This part closes the bottom of an air gripper's cylinder and seats its two springs. z = 0 is the robot face.
- Housing: lower face at z = 7, 64 mm round, with a 45 mm mouth 7.4 deep. M4 threads 24 deep at radius 26.5, at 270/30/150°; a 3 × 8 dowel there at 120°. Its two 3 mm air holes open at (±6.5, -25), each sealed against the pot by a 3 × 1 O-ring.
- Piston: its rim must stop at z = 13.9. Air arrives outside the rim at z = 13.5 and has to get under it.
- Springs: 34.5 and 27 mm outside, free length 46.5; upper ends at z = 30, lengths then 27.7 and 28.5. Together they push up to 421 N.
- Robot plate: M5 screws at radius 28, at 90/210/330°; 4 mm dowels at 0/180°; air at (±6.5, -25), shut by M3 plugs when unused.
- 4 mm switches pass through at radius 29, at 230/310°.
- 6.5 bar; fitted without a press; 600 a year.

At 6.5 bar the 45 mm mouth puts 1,034 N on the pot, and the springs add 421 N, so three M4 screws take 485 N each. I turn it from 7075-T6 bar, drill it from both faces and hard anodise it with the dowel holes plugged, as the coat would use up their fit.

The spring lengths set two seats, at z = 2.3 and 1.5. The 1.5 mm floor that remains is backed by the robot plate. A 44.92 mm spigot carries the O-ring, and a ring inside it, 40 mm across, rises to z = 13.9 as the piston's stop. Three 4 mm notches let air through that ring while the piston sits on it.

Counterbores 4.4 mm deep sink the screw heads below the robot face. M4 × 25 screws then reach 22.4 mm into the housing. With the springs slack the pot stands 18.8 mm off, so five threads already hold and the screws pull it home.

The part in OpenSCAD (millimetres):

```openscad
// Spring pot.

$fn = 96;

JAW_ANGLES = [270, 30, 150];
SIDE_ANGLES = [90, 210, 330];
EDGE = 0.2;
LEAD = 0.3;
RIM_CHAMFER = 0.6;
BODY_D = 64;
MOUNT_R = 28;
MOUNT_D = 5.3;
SENSOR_ANGLES = [230, 310];
SENSOR_R = 29;
WINDOW_W = 4.5;
BORE_DEPTH = 26;
MOUTH_D = 45;
SEAL_GROOVE_W = 2;
PISTON_STROKE = 8.6;
PORT_X = 6.5;  // the housing's air ports
RISER_Y = 25;
RISERS = [[-PORT_X, -RISER_Y], [PORT_X, -RISER_Y]];
M4_CLEAR = 4.5;
PISTON_H = 10.5;
SPRING_SEAT_D = 35.4;
POT_H = 7;
SPIGOT_H = 4.4;
SPIGOT_PLAY = 0.08;
POT_GROOVE_D = 42.6;
POT_GROOVE_Z = 8.2;
STOP_RING_D = 40;
AIR_NOTCH_W = 4;
OUTER_SEAT_Z = 2.3;
INNER_SEAT_Z = 1.5;
INNER_SEAT_D = 27.6;
POT_SCREW_R = 26.5;
POT_CBORE_D = 7.5;
POT_CBORE_DEPTH = 4.4;
RISER_SEAT_D = 5;
RISER_SEAT = 0.8;
PLUG_THREAD = 5;
DOWEL_D = 3;
DOWEL_DEPTH = 4.2;
DOWEL_ANGLE = 120;
DOWEL_FIT = 0.02;  // a slip fit, captive between two blind holes
// robot face: two 4 H7 dowel holes
LOCATOR_D = 4;
LOCATOR_DEPTH = 4.5;
LOCATOR_ANGLES = [0, 180];
PITCH = 0.5;  // M3
DRILL_POINT = 140;
REAM_STOCK = 0.2;
REAM_RUNOUT = 0.8;
CEILING_Z = POT_H + BORE_DEPTH;
PISTON_Z = CEILING_Z - PISTON_H;
STOP_Z = PISTON_Z - PISTON_STROKE;
SPIGOT_TOP = POT_H + SPIGOT_H;
EPS = 0.01;

body = BODY_D / 2;
spigot = (MOUTH_D - SPIGOT_PLAY) / 2;
groove = POT_GROOVE_D / 2;
outer = SPRING_SEAT_D / 2;
inner = INNER_SEAT_D / 2;

function polar(radius, angle) = [radius * cos(angle), radius * sin(angle)];

function point_length(d) = d / 2 / tan(DRILL_POINT / 2);

// A blind dowel hole along -z over its pilot hole.
module reamed(d, depth) {
    pilot = round((d - REAM_STOCK) * 10) / 10;
    end = depth + REAM_RUNOUT;
    rotate_extrude()
        polygon([
            [0, EPS], [d / 2 + LEAD, EPS], [d / 2 + LEAD, 0], [d / 2, -LEAD],
            [d / 2, -depth], [pilot / 2, -depth], [pilot / 2, -end],
            [0, -end - point_length(pilot)]
        ]);
}

// A flat-bottomed hole along -z with a chamfered mouth.
module seat(d, depth, mouth = EDGE) {
    rotate_extrude()
        polygon([
            [0, EPS], [d / 2 + mouth, EPS], [d / 2 + mouth, 0],
            [d / 2, -mouth], [d / 2, -depth], [0, -depth]
        ]);
}

// A blind metric thread along -z over its core hole.
module tapped(d, thread, depth) {
    core = d - PITCH;
    rotate_extrude()
        polygon([
            [0, EPS], [d / 2, EPS], [d / 2, -thread], [core / 2, -thread],
            [core / 2, -depth], [0, -depth - point_length(core)]
        ]);
}

// Places for holes that are drilled upward.
module underside(places) {
    for (p = places)
        translate([p[0], p[1], 0])
            rotate([180, 0, 0])
                children();
}

module pot_body() {
    rotate_extrude($fn = 192)
        polygon([
            [0, 0], [body - RIM_CHAMFER, 0], [body, RIM_CHAMFER],
            [body, POT_H - LEAD], [body - LEAD, POT_H], [spigot, POT_H],
            [spigot, POT_GROOVE_Z], [groove, POT_GROOVE_Z],
            [groove, POT_GROOVE_Z + SEAL_GROOVE_W], [spigot, POT_GROOVE_Z + SEAL_GROOVE_W],
            [spigot, SPIGOT_TOP - LEAD], [spigot - LEAD, SPIGOT_TOP],
            [STOP_RING_D / 2, SPIGOT_TOP], [STOP_RING_D / 2, STOP_Z],
            [outer + LEAD, STOP_Z], [outer, STOP_Z - LEAD],
            [outer, OUTER_SEAT_Z], [inner + LEAD, OUTER_SEAT_Z],
            [inner, OUTER_SEAT_Z - LEAD], [inner, INNER_SEAT_Z], [0, INNER_SEAT_Z]
        ]);
}

module through_holes() {
    for (a = SENSOR_ANGLES)
        rotate(a)
            translate([SENSOR_R, 0]) {
                circle(d = WINDOW_W);
                translate([0, -WINDOW_W / 2])
                    square(WINDOW_W);
            }
    for (a = SIDE_ANGLES)
        translate(polar(MOUNT_R, a))
            circle(d = MOUNT_D);
    for (a = JAW_ANGLES)
        translate(polar(POT_SCREW_R, a))
            circle(d = M4_CLEAR);
}

difference() {
    pot_body();

    // Notches let the air under the piston while it sits on the stop ring
    for (a = JAW_ANGLES)
        rotate(a)
            translate([0, -AIR_NOTCH_W / 2, SPIGOT_TOP])
                cube([body, AIR_NOTCH_W, STOP_Z - SPIGOT_TOP + EPS]);

    translate([0, 0, -EPS])
        linear_extrude(POT_H + 2 * EPS)
            through_holes();

    underside([for (a = JAW_ANGLES) polar(POT_SCREW_R, a)])
        seat(POT_CBORE_D, POT_CBORE_DEPTH);
    underside([for (a = LOCATOR_ANGLES) polar(MOUNT_R, a)])
        reamed(LOCATOR_D, LOCATOR_DEPTH);
    underside(RISERS)
        tapped(3, PLUG_THREAD, POT_H);
    for (p = RISERS)
        translate([p[0], p[1], POT_H - RISER_SEAT])
            cylinder(d = RISER_SEAT_D, h = RISER_SEAT + EPS);
    translate([0, 0, POT_H])
        translate(polar(POT_SCREW_R, DOWEL_ANGLE))
            reamed(DOWEL_D + DOWEL_FIT, DOWEL_DEPTH);
}
```
